For the speed sensor of a servo motor we need 48,000 sheets a year; 16 of them make a stack 8 mm long.

A six-pole magnet ring, 40 across, turns inside at up to 2,000 rpm. The winding has three phases of 84 turns in 0.56 mm wire, spread over 18 slots with 0.25 mm liners.

Outside, the stack sits in a pilot of 78.1 formed by three posts. Each post has an M3 thread on a 67 circle, at 30°, 150° and 270°. Before clamping, the stack must turn 10° each way to set the timing. A circuit board also stands on the stack, held by three M3 screws on the same circle at 90°, 210° and 330°. The surroundings reach 100 °C.

The flux alternates, so I choose electrical steel M400-50A in 0.5 mm sheet, stamped in a progressive die that keeps slots and holes in register.

The outside of 78 turns in the pilot with 0.05 all round. The bore of 41.2 leaves 0.6 to the magnet ring.

The winding puts 28 wires in each slot, 7 mm² of copper. A round-ended slot 4.6 wide and 6.2 long gives 24 mm², enough for the liner and hand room. The mouth is 1.4, and the teeth are 3.6 at their narrowest.

Three curved slots, 3.4 wide and spanning 20° between the centres of their ends, let the stack turn about the post screws. They leave 4.2 mm of iron behind the winding slots and 3.8 at the rim, so the screws clamp on solid steel. Three 3.2 mm holes between them carry the board.

CAD program (build123d, mm):

```python
"""Tacho lamination."""

from math import cos, radians, sin
from build123d import *

SHEET_T = 0.5
SLOTS = 18
POLES = 6
POLE_PITCH = 360 / POLES
TACHO_D = 78
TACHO_BORE = 41.2
TACHO_SLOT_D = 4.6
TACHO_SLOT_R0 = 21.4
TACHO_SLOT_R1 = 27.6
TACHO_MOUTH = 1.4
TACHO_PCD = 67
POST_ANGLES = (30, 150, 270)
TIMING_ARC = POLE_PITCH / 3
TIMING_SLOT_W = 3.4
SPACER_ANGLES = (90, 210, 330)
BOARD_HOLE = 3.2


def polar(r, angle):
    return r * cos(radians(angle)), r * sin(radians(angle))


def bolt_circle(pcd, angles, z=0):
    return [(*polar(pcd / 2, angle), z) for angle in angles]


def timing_slots(width):
    """Curved slots about the tacho screws, which let the feedback unit turn by one commutation step."""
    with BuildSketch() as slots:
        for angle in POST_ANGLES:
            SlotArc(Edge.make_circle(TACHO_PCD / 2, start_angle=angle - TIMING_ARC / 2, end_angle=angle + TIMING_ARC / 2), width)
    return slots.sketch


def tacho_slot(inset=0):
    with BuildSketch() as slot:
        with Locations(((TACHO_SLOT_R0 + TACHO_SLOT_R1) / 2, 0)):
            SlotOverall(TACHO_SLOT_R1 - TACHO_SLOT_R0 - 2 * inset, TACHO_SLOT_D - 2 * inset)
    return slot.sketch


def tacho_slots(inset=0):
    with BuildSketch() as slots:
        with PolarLocations(0, SLOTS):
            add(tacho_slot(inset))
    return slots.sketch


with BuildPart() as lamination:
    with BuildSketch():
        Circle(TACHO_D / 2)
        Circle(TACHO_BORE / 2, mode=Mode.SUBTRACT)
        add(tacho_slots(), mode=Mode.SUBTRACT)
        with PolarLocations(TACHO_SLOT_R0, SLOTS):
            Rectangle(TACHO_SLOT_D, TACHO_MOUTH, mode=Mode.SUBTRACT)
        add(timing_slots(TIMING_SLOT_W), mode=Mode.SUBTRACT)
        with Locations(*bolt_circle(TACHO_PCD, SPACER_ANGLES)):
            Circle(BOARD_HOLE / 2, mode=Mode.SUBTRACT)
    extrude(amount=SHEET_T)

result = lamination.part
```
